Wanted: the anticlockwise propeller, seen from above, for an indoor toy quadcopter. Datum: top face of the gear wheel beneath it, on the rotor axis; millimetres.
- The wheel carries a post to height 5.0, 2.9 in diameter at its foot, with a flat 1.1 from the axis there; all its sides taper inward by 0.55 degrees. The post drives the propeller.
- A thread-forming screw, 1.2 x 4 with a head 2.3 across and 1.0 high, goes into the post's end from above. The owner undoes it to change a broken propeller; the head should not stand proud.
- A fixed gear housing reaches up to 0.6, out to radius 11.5.
- A guard ring surrounds it at radius 37.8 and reaches up to 3.1.
- Thrust: 20 g at 10,000 rpm, 33 g at 12,800 rpm.
- It will hit walls and furniture.
- Clockwise propellers fit the same posts; the owner must be able to tell the two apart.
- 600,000 a year, spares included.

Blades that strike furniture should bend before they break, so the propeller is moulded in nylon 6.

Three blades reach radius 35, leaving 2.8 mm to the guard as seen from above. Their tips turn a little over 1 mm above its top, so it keeps them off a wall but not off an edge at their own height. Seen from above, the chord is widest, 9.5 mm, near the root and 5.4 mm at the tip; along the blade's slope the widest is 10.6 mm. Pitch falls from 29 degrees at the root to 14 at the tip, because the tip moves faster. The trailing edge hangs lowest where the chord is widest, so the blades are set high on the hub to clear the gear housing by about 1 mm.

At full speed a blade of about 0.2 g pulls with some 6 N. At the hub its section is roughly 3 x 0.8 mm, so the pull gives about 2.5 MPa. Bending adds more. The lift, 0.11 N a blade at some 22 mm from the hub, bends the root with 2.4 N mm; the pull acts about 1 mm below the root's middle and adds 6 N mm. On a modulus of 3 x 0.8² / 6 = 0.32 mm³ that is 26 MPa, so 29 MPa in all. Damp nylon 6 yields at about 40 MPa, so the root holds in flight.

In a sharp corner at the hub this stress would peak, and a knock could start a crack: even a radius of 0.1 mm raises it some 1.8 times, to 52 MPa, past yield. So a radius of 0.3 mm runs along the top and the underside of each root. It raises the stress about 1.3 times, to 38 MPa, just under yield. The short upright corners at the blade's two edges stay sharp. The leading one is open, at about 140 degrees, and a knock on the leading edge squeezes the trailing one.

The hub is 4.8 mm across. Its D-shaped pocket fits the post with 0.06 mm all round and rests on the post's end. The screw's head lies in a counterbore 1.5 mm deep, 0.5 mm below the rim.

A clockwise propeller put on this post would push the aircraft down at that corner and tip it over. The two look much alike, so each blade bears a raised L, for a left turn, 6 to 9 mm from the axis and 0.25 mm proud. The clockwise propeller's designer is asked for an R of the same size in the same place. The owner puts back the letter that came off. With the letter on all three blades, one can still be read when a blade is lost, and the propeller stays in balance.

The part in CadQuery (millimetres):

```python
"""Propeller CCW. Heights count from the soles of the aircraft's feet; the brief's datum, the gear wheel's top face, is at z = 29.4."""

import math
import cadquery as cq

POST_D, POST_FLAT, POST_TOP = 2.9, 1.1, 34.4
HUB_D, HUB_Z, HUB_TOP = 4.8, 29.5, 37.0
HUB_SEAT_D, HUB_SEAT_Z = 3.1, 35.5
BLADES, BLADE_R, BLADE_TIP_ROUND = 3, 35.0, 0.9
LEAD_ROOT, LEAD_TIP = 1.9, 2.7  # leading edge, ahead of the blade's axis
KINK_AT, TRAIL_KINK, TRAIL_TIP = 8.8, 7.4, 2.7  # trailing edge, behind it
BLADE_ROWS = [(0.5, 36.3, 29, 0.6, 1.0), (12, 36.0, 25, 0.5, 0.9), (24, 35.7, 20, 0.4, 0.8), (36, 35.4, 14, 0.25, 0.7)]
HUB_CLEAR_D = 1.35
HUB_STRAIGHT_Z = 33.0  # the hub is straight from here up, where the blades stand
ROOT_R = 0.3  # where the blades' top and underside meet the hub
LETTER_RISE = 0.25


def lean(height, angle):
    return height * math.tan(math.radians(angle))


def post_hole(grow):
    """The post's D section, grown all round and drawn up from the hub's underside with draft."""
    r, flat = POST_D / 2 + grow, POST_FLAT + grow
    half = math.sqrt(r**2 - flat**2)
    return (
        cq.Workplane("XY", origin=(0, 0, HUB_Z))
        .moveTo(flat, -half)
        .threePointArc((-r, 0), (flat, half))
        .close()
        .extrude(POST_TOP - HUB_Z, taper=0.55)
    )


def blade_plan():
    """A blade along +x from above, as a prism."""
    tip = math.sqrt(BLADE_R**2 - LEAD_TIP**2) + 0.1
    return (
        cq.Workplane("XY", origin=(0, 0, HUB_Z))
        .moveTo(KINK_AT, -TRAIL_KINK)
        .lineTo(tip, -TRAIL_TIP)
        .lineTo(tip, LEAD_TIP)
        .lineTo(1, LEAD_ROOT)
        .lineTo(1, -0.6)
        .threePointArc((4.6, -2.4), (KINK_AT, -TRAIL_KINK))
        .close()
        .extrude(HUB_TOP - 0.15 - HUB_Z)
        .edges("|Z and >X")
        .fillet(BLADE_TIP_ROUND)
        .edges("|Z and <Y")
        .fillet(0.6)
    )


def letter():
    """L, for a left turn; it reads upright with the blade pointing up."""
    return (
        cq.Workplane("XY", origin=(0, 0, HUB_Z))
        .polyline([(6, 1.2), (9, 1.2), (9, 0.5), (6.7, 0.5), (6.7, -0.8), (6, -0.8)])
        .close()
        .extrude(HUB_TOP - HUB_Z)
    )


def camber_line(row, beyond=0.5):
    """Leading point, middle and trailing point of a row, a little beyond both edges, as (y, z)."""
    x, z, pitch, camber, _ = row
    lead = LEAD_ROOT + (LEAD_TIP - LEAD_ROOT) * x / BLADE_R + beyond
    trail = TRAIL_KINK + (TRAIL_TIP - TRAIL_KINK) * (x - KINK_AT) / (BLADE_R - KINK_AT) + beyond
    drop = lean(lead + trail, pitch)
    return [(lead, z), ((lead - trail) / 2, z - drop / 2 + camber), (-trail, z - drop)]


def root_sector():
    """A sector about the rotor's axis, wider than the blade; its sides cut hub and blade flush, so that the root radius ends square."""
    return (
        cq.Workplane("XY", origin=(0, 0, HUB_Z - 1))
        .polyline([(0, 0), (50, -50), (50, 71)])
        .close()
        .extrude(HUB_TOP + 2 - (HUB_Z - 1))
    )


def blade():
    sections = []
    for row in BLADE_ROWS:
        line, thick = camber_line(row), row[-1]
        upper, lower = ([(y, z + way * t / 2) for (y, z), t in zip(line, (0.55, thick, 0.55))] for way in (1, -1))
        sections.append(
            cq.Workplane("YZ", origin=(row[0], 0, 0))
            .moveTo(*upper[0])
            .threePointArc(upper[1], upper[2])
            .lineTo(*lower[2])
            .threePointArc(lower[1], lower[0])
            .close()
            .val()
        )
    # The root is rounded against a core just inside the hub's face, before the blade's sides are cut; the core's seam is turned away
    core = (
        cq.Workplane("XY", origin=(0, 0, HUB_STRAIGHT_Z))
        .circle((HUB_D - 0.02) / 2)
        .extrude(HUB_TOP + 1 - HUB_STRAIGHT_Z)
        .rotate((0, 0, 0), (0, 0, 1), 180)
    )
    part = (
        cq.Workplane(obj=cq.Solid.makeLoft(sections))
        .union(core)
        .intersect(root_sector())
        .edges()
        .filter(lambda e: e.geomType() == "BSPLINE" and math.hypot(e.Center().x, e.Center().y) < HUB_D / 2 + 0.1)
        .fillet(ROOT_R)
        .intersect(blade_plan())
    )
    # the letter's face follows the blade's
    return part.union(part.translate((0, 0, LETTER_RISE)).intersect(letter()))


def propeller():
    hub_r = HUB_D / 2
    prop = (
        cq.Workplane("XZ")
        .polyline([
            (0, HUB_Z),
            (hub_r - lean(HUB_STRAIGHT_Z - HUB_Z, 0.6), HUB_Z),
            (hub_r, HUB_STRAIGHT_Z),
            (hub_r, HUB_TOP),
            (0, HUB_TOP),
        ])
        .close()
        .revolve(360, (0, 0, 0), (0, 1, 0))
        .faces(">Z")
        .edges()
        .fillet(0.1)  # the root radius reaches to 0.3 below the rim
    )

    one_blade = blade()
    for i in range(BLADES):
        prop = prop.union(one_blade.rotate((0, 0, 0), (0, 0, 1), i * 360 / BLADES))

    # Lead-in for the post, clearance hole and seat
    mouth_r = (POST_D + 0.5) / 2
    bore = (
        cq.Workplane("XZ")
        .polyline([
            (0, HUB_Z),
            (mouth_r, HUB_Z),
            (mouth_r - 0.3, HUB_Z + 0.3),
            (HUB_CLEAR_D / 2, HUB_Z + 0.3),
            (HUB_CLEAR_D / 2, HUB_SEAT_Z),
            (HUB_SEAT_D / 2 - lean(HUB_TOP - HUB_SEAT_Z, 2), HUB_SEAT_Z),
            (HUB_SEAT_D / 2, HUB_TOP),
            (0, HUB_TOP),
        ])
        .close()
        .revolve(360, (0, 0, 0), (0, 1, 0))
    )
    return prop.cut(bore).cut(post_hole(0.06))


result = propeller()
```
